The output of a micro servo turns on a thin spindle that also drives the position sensor. Heights are from the upper face of the plastic deck it stands on.

The deck's bore is 1.33 mm, from -1.4 to 0. Below it, the sensor's socket runs from -1.75 to -4.05 and is entered blind: 1.3 mm round, with a sprung flat 0.36 mm off-axis at rest. Above, a free gear with a 1.33 mm bore must be carried at 0.45. On one side the deck's upper face ends 1.14 mm from the axis, and another gear's teeth turn 1.34 mm from it, up to 0.25. The output gear's underside is at 3.8; its socket, 1.285 mm round with a flat 0.393 mm off-axis, has its floor at 7.1. The two gears' 0.1 mm end floats depend on these heights.

Loads: 40 N downward onto the deck in use. In assembly the output gear is pressed on with up to 170 N while the spindle's foot stands on an anvil. Make 200,000 a year.

A 1.3 mm pin with a collar suits cold heading from wire: at 200,000 a year it wastes little steel, and the collar is upset in one piece with the shaft. The steel is 23MnB4, hardened, because the 0.6 mm foot takes 170 N / 0.28 mm² = 600 MPa during pressing.

The collar is 2.1 mm across and 0.45 mm thick, and clears the teeth beside it by 0.29 mm. It stands on the deck and carries the free gear at its height. Heading alone would scatter more than the 0.1 mm floats allow, so the collar's faces and the upper end are ground, to within 0.02 mm from the collar's underside.

Each end has one flat, 0.4 mm off the axis, so gear and sensor fit one way only. The upper flat is 3.4 mm long for a 3.3 mm socket. The lower is 2.3 mm long and stops short of the deck's bore, where the shaft stays round. The tapered foot finds the sensor's socket.

The model, in build123d:

```python
"""Spindle. z = 0 is the end of its foot, 3.9 mm below the deck's upper face.

PAD_Z, WHEEL_ZS and SPINDLE_Z are heights in the servo, where the deck's upper face is at PAD_Z.
"""

from build123d import *

PAD_Z = 14.3
WHEEL_ZS = [(13.75, 14.55), (14.75, 15.65), (15.9, 17.9), (18.1, 22.1)]  # each stage's wheel, from and to
LEAD_IN = 0.15
SPINDLE_D, SPINDLE_L, SPINDLE_Z = 1.3, 11.0, 10.4
FLAT_X, LOW_FLAT_L, HIGH_FLAT_L = 0.4, 2.3, 3.4  # one flat at each end of the spindle, so that each fits one way only
POINT_D, POINT_L = 0.6, 0.5  # the spindle's lower end finds the sensor's socket
SHOULDER_D, SHOULDER_R = 2.1, 0.1  # the spindle's collar stands on the deck and carries the free gear
UP = (Align.CENTER, Align.CENTER, Align.MIN)
SHOULDER_H = WHEEL_ZS[1][0] - PAD_Z


def span(x0, x1, y, width, z0, z1):
    """A block from x0 to x1 and z0 to z1, centred on y."""
    return Solid.make_box(abs(x1 - x0), width, abs(z1 - z0), Plane((min(x0, x1), y - width / 2, min(z0, z1))))


r = SPINDLE_D / 2
with BuildPart() as spindle:
    with BuildSketch(Plane.XZ):
        Polygon((0, 0), (POINT_D / 2, 0), (r, POINT_L), (r, SPINDLE_L - LEAD_IN), (r - LEAD_IN, SPINDLE_L), (0, SPINDLE_L), align=None)
    revolve(axis=Axis.Z)
    with Locations((0, 0, PAD_Z - SPINDLE_Z)):
        Cylinder(SHOULDER_D / 2, SHOULDER_H, align=UP)
    fillet(spindle.edges().filter_by(GeomType.CIRCLE).group_by(SortBy.RADIUS)[-1], SHOULDER_R)
    add([span(FLAT_X, SPINDLE_D, 0, SPINDLE_D, *ends) for ends in ((0, LOW_FLAT_L), (SPINDLE_L - HIGH_FLAT_L, SPINDLE_L))], mode=Mode.SUBTRACT)

result = spindle.part
```
